A robot's elbow axle is 109.4 mm long, so that it can enter between two arm plates already fitted in the forearm; something must then carry each end of it from outside. Each plate is 4 mm thick, its outer face is 60 mm from the arm's middle, and it is bored 28 mm. The bearings' inner rings on the axle end 55 mm from the middle and have to be clamped endwise, the axle has a recess 16 mm in diameter and 7 mm deep with an M8 thread behind it, and the load across each end is up to 3.1 kN. Both sides are alike, giving 60 pieces a year.

I turn a stepped plug from 6061-T6 bar, with each step doing one job. The 27.96 mm spigot locates in the plate's bore and runs 5 mm deep, 1 mm past the plate, so its end presses on the inner rings. An M8 countersunk screw draws the two together.

The 15.96 mm nose enters the axle's recess and carries the load, so the screw is not sheared. It engages 6.2 mm, of which the 0.5 mm chamfers on its tip and at the recess's mouth leave 5.2 mm to bear, which gives 3,100 / (15.96 × 5.2) = 37 MPa. The spigot bears on the 4 mm plate at about 28 MPa. Aluminium is enough for both, and it matches the arm.

The nose is 6.5 mm long and stops short of the recess's floor, so the clamping force goes to the rings. Outside, a 44 mm head, 6 mm thick with a chamfered edge, hides the screw's head and spreads its pull. The cap is left bare.

The model, in FreeCAD:

```python
"""Elbow cap. Its spigot passes the arm's plate and clamps the inner rings, and its nose carries the axle.

z = 0 lies on the plate's outer face, 60 from the arm's middle, and z points outward.
"""

import FreeCAD as App
import Part
from FreeCAD import Vector

CLEAR = {3: 3.4, 4: 4.5, 5: 5.5, 6: 6.6, 8: 9, 10: 11, 12: 13.5, 16: 17.5, 24: 26}
PLAY = 0.04  # off a shaft or spigot that slides into its bore
LEAD = 0.5  # lead-in chamfers
ARM_WIDTH = 120
ELBOW_CAP = (44, 6)
CAP_SPIGOT = 28
CAP_NOSE = (16, 7)
FOREARM_WIDTH = 100
BOSS_FLANGE = (64, 5)


def lathe(steps, lead=LEAD):
    """Half the section of a turned piece: (diameter, z) up its outside and down its bore, with a lead-in on each square outer corner."""
    corners, points = [Vector(d / 2, 0, z) for d, z in steps], []
    for before, here, after in zip(corners[-1:] + corners, corners, corners[1:] + corners[:1]):
        a, b = here - before, after - here
        if lead and here.x and a.cross(b).y < 0 and abs(a.dot(b)) < 1e-6 and min(a.Length, b.Length) >= 2.5 * lead:
            points += [here - a * (lead / a.Length), here + b * (lead / b.Length)]
        else:
            points.append(here)
    return Part.Face(Part.makePolygon(points + points[:1]))


ELBOW_STACK = FOREARM_WIDTH / 2 + BOSS_FLANGE[1]  # the inner rings and sleeves on the axle end here, 1 short of the arm's plates

(d, height), (nose, depth), stack = ELBOW_CAP, CAP_NOSE, ELBOW_STACK - ARM_WIDTH / 2
nose, spigot, end = nose - PLAY, CAP_SPIGOT - PLAY, stack - depth + 0.5
cap = lathe([
    (CLEAR[8], end),
    (nose, end),
    (nose, stack),
    (spigot, stack),
    (spigot, 0),
    (d, 0),
    (d, height - 2),
    (d - 4, height),
    (2.24 * 8, height),
    (CLEAR[8], height - (2.24 * 8 - CLEAR[8]) / 2),
]).revolve(Vector(0, 0, 0), Vector(0, 0, 1), 360)

result = cap
Part.show(result)
```
